The lid joint of a gripper's body needs a seal against splashes and dust at 0 to 40 °C. Take the body's centre as datum.

The lid has a recess 1.2 mm deep whose outer edge is 95 x 109 mm with R4 corners; outside it, metal meets metal. The housing below has a 4 mm wall and an inside of 89 x 103 mm. Screw columns of 4.3 mm radius at (±42.5, ±50) and ribs of that radius at (0, ±50) project inward, with 2 mm blends. A spigot on the lid follows this inner line, 0.5 mm further in.

Four M4 screws pass through the columns and a 3 mm dowel through the rib at +y. The lid comes off for repairs, so the seal should be easy to replace and impossible to lay wrongly. Quantity: 600 a year.

A closed ring of changing width suits sheet better than cord, and laser cutting needs no tool. Nitrile covers the temperature range.

The sheet is 1.5 mm thick. Closed to the recess's 1.2 mm it is squeezed by 20%. Rubber must have somewhere to go, so the ring is 2.2 mm wide along the walls and stops 0.8 mm short of the recess's outer edge. With the 0.5 mm next to the spigot, it fills about 79% of the space there.

The inner edge follows the housing's inner line, so the rubber covers the columns and ribs and surrounds each screw. Holes of 4.5 mm clear the four M4 screws. Both ribs have a hole, although only one takes the dowel. The ring is therefore symmetrical and fits either way up and either way round.

CAD program (CadQuery, mm):

```python
"""Top gasket."""

import math

import cadquery as cq

M4_CLEAR = 4.5
GASKET_T = 1.5
BODY_X = 97
BODY_Y = 111
BODY_R = 5
WALL, COLUMN_R, COLUMN_BLEND = 4, 4.3, 2
TOP_GASKET_W = 2.2
CORNER_X = 42.5
CORNER_Y = 50
SIDES = (1, -1)  # +y and -y


def corners(x, y, about=0):
    return [(about + x, y), (about - x, y), (about - x, -y), (about + x, -y)]


CORNER_SCREWS = corners(CORNER_X, CORNER_Y)
RIBS = [(0, s * CORNER_Y) for s in SIDES]


def body(height, inset=0):
    return (
        cq.Workplane("XY")
        .rect(BODY_X - 2 * inset, BODY_Y - 2 * inset)
        .extrude(height)
        .edges("|Z")
        .fillet(BODY_R - inset)
    )


def room(height):
    """The inside of the housing's profile, with a screw column in each corner and a rib on each narrow side."""
    x, y, r = BODY_X / 2 - WALL, BODY_Y / 2 - WALL, COLUMN_R
    # centre of the blend between a column or rib and the narrow wall, from the screw
    blend_y = y - COLUMN_BLEND - CORNER_Y
    blend_x = math.sqrt((r + COLUMN_BLEND) ** 2 - blend_y**2)
    # where that blend touches the column or rib
    k = r / (r + COLUMN_BLEND)
    touch_x, touch_y = k * blend_x, CORNER_Y + k * blend_y

    quarter = (
        cq.Workplane("XY")
        .lineTo(x, 0)
        .lineTo(x, CORNER_Y - r - COLUMN_BLEND)
        .tangentArcPoint((x - COLUMN_BLEND, CORNER_Y - r), relative=False)
        .tangentArcPoint((CORNER_X - touch_x, touch_y), relative=False)
        .tangentArcPoint((CORNER_X - blend_x, y), relative=False)
        .lineTo(blend_x, y)
        .tangentArcPoint((touch_x, touch_y), relative=False)
        .tangentArcPoint((0, CORNER_Y - r), relative=False)
        .close()
        .extrude(height)
    )
    return quarter.mirror("YZ", union=True).mirror("XZ", union=True)


gasket = (
    body(GASKET_T, WALL - TOP_GASKET_W)
    .cut(room(GASKET_T))
    .faces(">Z")
    .workplane(origin=(0, 0, GASKET_T))
    .pushPoints(CORNER_SCREWS + RIBS)
    .hole(M4_CLEAR)
)

result = gasket
```
